- Lower left part of the strut that carries a glider's motor pod; it stays in the aircraft when the cover above it is taken off.
- Datum: y aft from the nose, z up from the skid under the tail, x left of the centre plane.
- Foam socket in the fuselage's hump: y 407 to 444, from z 100 up, 9 mm deep in x. From z 114 up it also has room for the strut, y 404 to 455. The foam's surface is at about z 125.
- Right pod shell: meets this part at x 0, is glued to the foam and takes a glued joint. It has two 2 mm holes for locating pins, 2.4 mm deep, at y 410 and 441, z 103.
- Removable cover: begins at z 125.5 and slides off to the left. The strut there is a streamlined section about 45 mm long and 15 mm thick over both halves.
- Three motor wires of 2.6 mm pass up through the inside, entering from below at y 421 to 437.
- Propeller thrust of 7.5 N acts forward at z 162, shared with the right shell.
- 20,000 a year.

If the cover reached down into the foam it would be glued in, and the motor with it. This piece takes over the buried part, so the cover can end just above the foam.

It is ABS like the shells it continues, injection moulded with a 1.4 mm wall. The lower part is a plain block 37 mm long, which resists the thrust's tipping moment, 7.5 N on a lever of 37 mm above the foam's surface. Its broad flank gives the glue an area. Above it the streamlined strut begins, longer than the block, and ends at the seam with a gap to the cover of 0.1 mm at the centre plane, which widens to 0.55 mm at the flank. The seam's edge slopes slightly, so the cover slides off without scraping.

The inside is hollow. An opening in the floor, 16 mm long and 5 mm wide on this side, lets the three wires in. Two 1.8 mm pins near the bottom locate the foot on the right shell while the glue sets.

The model, in build123d:

```python
"""Pod foot."""

import math
from functools import cache
from build123d import *

MOTOR_WELL = (421, 437, 7)  # y0, y1, half width of the motor wires' way between the wing roots
THRUST_Z, THRUST_TILT = 162, 4  # the pod is canted nose down about the propeller's seat, which aims the thrust nearer to the centre of mass
POD = [(404, 0), (406, 5), (412, 10), (422, 14), (435, 16.8), (448, 17.6), (462, 16.8), (470, 14.8), (475, 12)]
POD_WALL, POD_MOUTH_R, POD_DRAFT = 1.4, 9.5, 0.03
PYLON = [(114, 404, 455, 7.5), (123, 407, 454, 7.5), (133, 415, 456, 7.5), (143, 421, 465, 7.5), (153, 424, 471, 7.5)]  # z, front, rear, half thickness
PYLON_FOOT = (407, 444, 100, 123, 9)  # y0, y1, z0, z1, half width
POD_SCREWS, POD_SEAT_X = [(420, 130), (440, 130)], 4  # from the left, raised above the seam
POD_SEAM_Z = 125.5  # the left shell ends above the foam, so that it comes off for a new motor
MOUNT_SCREW_Y, MOUNT_SCREW_R, MOUNT_SEAT_X = 470.8, 9.3, 3.2  # two screws from the right shut the pod's tail and clamp the motor plate's lugs
EGG_PINS, FOOT_PINS = [(407.5, 162), (430, 175.5)], [(410, 103), (441, 103)]
WIRE_GUARD = (440, 457, 14.8, 1.1)  # a floor between the bell and the motor's wires: y0, y1, depth under the shaft, thickness
VENTS, VENT_PITCH, VENT_W, VENT_Y = 7, 3.2, 1.4, (409, 418)
PLATE_Y = 463
PLATE_T = 2
PLATE_D = 29.6
LUG_T = 2.5
RIB_GAP = 14
MOTOR_BASE_D = 25.6
PROP_Y = 486


def fair(points, **more):
    return Edge.make_spline([Vector(p) for p in points], parameters=list(range(len(points))), **more)


def closed(*edges):
    """The edges, and a straight line from the end of the last back to the start of the first."""
    return Wire([*edges, Edge.make_line(edges[-1] @ 1, edges[0] @ 0)])


def outline(plane, points, r=0):
    with BuildSketch(plane) as shape:
        Polygon(*points, align=None)
        if r:
            fillet(shape.vertices(), r)
    return shape.sketch


def window(plane, u0, u1, v0, v1, r=0):
    return outline(plane, [(u0, v0), (u1, v0), (u1, v1), (u0, v1)], r)


def spot(frame, *local):
    return frame.from_local_coords(local)


CANT = Location((0, PROP_Y, THRUST_Z), (THRUST_TILT, 0, 0)) * Pos(0, -PROP_Y, -THRUST_Z)  # for the egg and all that is on the shaft
EGG_SIDE = Plane(CANT * Plane.YZ.location)
SHAFT = Axis((0, PROP_Y, THRUST_Z), EGG_SIDE.x_dir)


def canted(y, z, x=0):
    return spot(EGG_SIDE, y, z, x)


MOUNT_SCREWS = [tuple(canted(MOUNT_SCREW_Y, THRUST_Z + k * MOUNT_SCREW_R))[1:] for k in (1, -1)]
POD_PINS = [tuple(canted(*pin))[1:] for pin in EGG_PINS] + FOOT_PINS


def pod_egg(wall=0):
    """The left half of the egg, or with wall of the room in it."""
    profile = Edge.make_spline([Vector(0, y, THRUST_Z + r) for y, r in POD], tangents=[Vector(0, 0, 1), Vector(0, 0.8, -0.6)], scale=False)
    if wall:
        inward = lambda t: profile @ t + (profile % t).cross(Vector(1, 0, 0)) * wall
        profile = Edge.make_spline([inward(k * 0.99 / 16) for k in range(17)], tangents=[profile % 0, profile % 0.99], scale=False)
    end = profile @ 1
    face = Face(closed(profile, Edge.make_line(end, (0, end.Y + 1, THRUST_Z))))
    with BuildPart() as egg:
        revolve(CANT * face, SHAFT, 180)
    return egg.part


def pylon(wall=0):
    """The left half of the strut, or with wall of the room in it."""
    sections = []
    for z, front, rear, half in PYLON:
        front, rear, half = front + 1.3 * wall, rear - 1.3 * wall, half - wall
        points, floor = [], z == PYLON[0][0]
        for t in (k * math.pi / 10 for k in range(11)):
            x = round(half * math.sin(t) * (1 + math.cos(t) ** 2 / 4), 6)
            points.append((x, (front + rear) / 2 - (rear - front) / 2 * math.cos(t), z + floor * (wall + x * POD_DRAFT)))
        way = Vector(1, 0, floor * POD_DRAFT) * (1.25 * half * math.pi / 10)
        sections.append(closed(fair(points, tangents=[way, -way], scale=False)))
    return Solid.make_loft(sections)


def pylon_foot(wall=0, top=PYLON_FOOT[3]):
    """The left half of the block that is glued into the hump, or with wall of the room in it."""
    y0, y1, z0, _, half = PYLON_FOOT
    with BuildPart() as foot:
        extrude(window(Plane.YZ, y0 + wall, y1 - wall, z0 + wall, top - wall, 2.5 - wall), half - wall, taper=1)
    return foot.part


@cache
def pod_outside():
    with BuildPart() as outside:
        add(pod_egg())
        add(pylon())
        add(pylon_foot())
    return outside.part


@cache
def pod_room():
    """The room in a shell, with the shaft's opening and the wires' way out."""
    with BuildPart() as room:
        add(pod_egg(POD_WALL))
        add(pylon(POD_WALL))
        add(pylon_foot(POD_WALL))
        revolve(window(EGG_SIDE, POD[-1][0] - 4, POD[-1][0] + 1, THRUST_Z, THRUST_Z + POD_MOUTH_R), SHAFT, 180)
        extrude(window(Plane.YZ, *MOTOR_WELL[:2], PYLON_FOOT[2], PYLON_FOOT[2] + 5), MOTOR_WELL[2] - 2)
    return room.part


def pod_fittings(side):
    """The groove for the motor plate, the wires' guard, and screw and pin bosses, before they are trimmed to the shell."""
    rib, play, (y0, y1, under, thick) = 1, 0.05, WIRE_GUARD
    flank = [(PLATE_D / 2 + play, play), (MOTOR_BASE_D / 2 + 0.4, play + 0.15), (MOTOR_BASE_D / 2 + 0.4, rib), (18, rib + 0.4)]  # radius, and distance from the plate
    groove = [(r, PLATE_Y - gap) for r, gap in flank] + [(r, PLATE_Y + PLATE_T + gap) for r, gap in flank[::-1]]
    with BuildPart() as fittings:
        revolve(outline(EGG_SIDE, [(y, THRUST_Z + r) for r, y in groove]), SHAFT, 180)
        for half, deep, draft in ((25, RIB_GAP / 2, 0), (RIB_GAP / 2, 25, 1)):
            extrude(window(EGG_SIDE, PLATE_Y - 4, PLATE_Y + PLATE_T + 4, THRUST_Z - half, THRUST_Z + half), deep, taper=draft, mode=Mode.SUBTRACT)
        extrude(window(EGG_SIDE.offset(9), y0, y1, THRUST_Z - under - thick - 0.16, THRUST_Z - under), -9, taper=0.5)
        with BuildSketch(Plane.YZ.offset(12)):
            with Locations(*POD_SCREWS):
                Circle(3.7 if side > 0 else 2.7)
            with Locations(*POD_PINS):
                Circle(2)
        extrude(amount=-12, taper=1)
        with BuildSketch(Plane.YZ.offset(14)):
            with Locations(*MOUNT_SCREWS):
                Circle(2.7 if side > 0 else 3.5)
        extrude(amount=LUG_T / 2 - 14, taper=1)
        if side > 0:
            with BuildSketch(Plane.YZ):
                with Locations(*MOUNT_SCREWS):
                    Circle(0.9)
            extrude(amount=8.5, taper=0.7, mode=Mode.SUBTRACT)
    return fittings.part


def pod_openings(side):
    """Cooling slots and screw holes, formed from outside."""
    with BuildPart() as openings:
        with BuildSketch(EGG_SIDE.offset(3)):
            for k in range(VENTS):
                z = (k - (VENTS - 1) / 2) * VENT_PITCH
                with Locations((sum(VENT_Y) / 2 + z * z / 18, THRUST_Z + z)):
                    SlotOverall(VENT_Y[1] - VENT_Y[0], VENT_W)
        extrude(amount=17)
        with BuildSketch(Plane.YZ):
            with Locations(*POD_SCREWS):
                Circle(1.2 if side > 0 else 0.8)
            if side < 0:
                with Locations(*MOUNT_SCREWS):
                    Circle(1.2)
        extrude(amount=12, taper=-0.7)
        with BuildSketch(Plane.YZ.offset(POD_SEAT_X if side > 0 else MOUNT_SEAT_X)):
            with Locations(*(POD_SCREWS if side > 0 else MOUNT_SCREWS)):
                Circle(2.2)
        extrude(amount=12, taper=-1)
    return openings.part


def pod_pins(side):
    """The pins of the left shell and foot, or the right shell's holes for them."""
    with BuildPart() as pins:
        with BuildSketch(Plane.YZ):
            with Locations(*POD_PINS):
                Circle(0.9 if side > 0 else 1)
        extrude(amount=-2 if side > 0 else 2.4)
        if side > 0:
            chamfer(pins.edges().filter_by(GeomType.CIRCLE).group_by(Axis.X)[0], 0.3)
    return pins.part


@cache
def pod_hollow(side):
    with BuildPart() as hollow:
        add(pod_room())
        add(pod_fittings(side), mode=Mode.SUBTRACT)
    return hollow.part


@cache
def pod_shell(side):
    with BuildPart() as shell:
        add(pod_outside())
        add(pod_hollow(side), mode=Mode.SUBTRACT)
        add(pod_openings(side), mode=Mode.SUBTRACT)
        add(pod_pins(side), mode=Mode.ADD if side > 0 else Mode.SUBTRACT)
    return shell.part


def beyond_seam(way):
    """All that lies above (1) or below (-1) the seam of the left side, whose edges have draft."""
    edge = lambda x: (x, POD_SEAM_Z + way * (0.05 + x * POD_DRAFT))
    with BuildPart() as room:
        extrude(outline(Plane.XZ.offset(-POD[0][0] + 5), [edge(0), edge(30), (30, POD_SEAM_Z + way * 60), (-5, POD_SEAM_Z + way * 60), (-5, edge(0)[1])]), 90, dir=(0, 1, 0))
    return room.part


way = -1

with BuildPart() as piece:
    add(pod_shell(1))
    add(beyond_seam(way), mode=Mode.INTERSECT)

result = piece.part
```
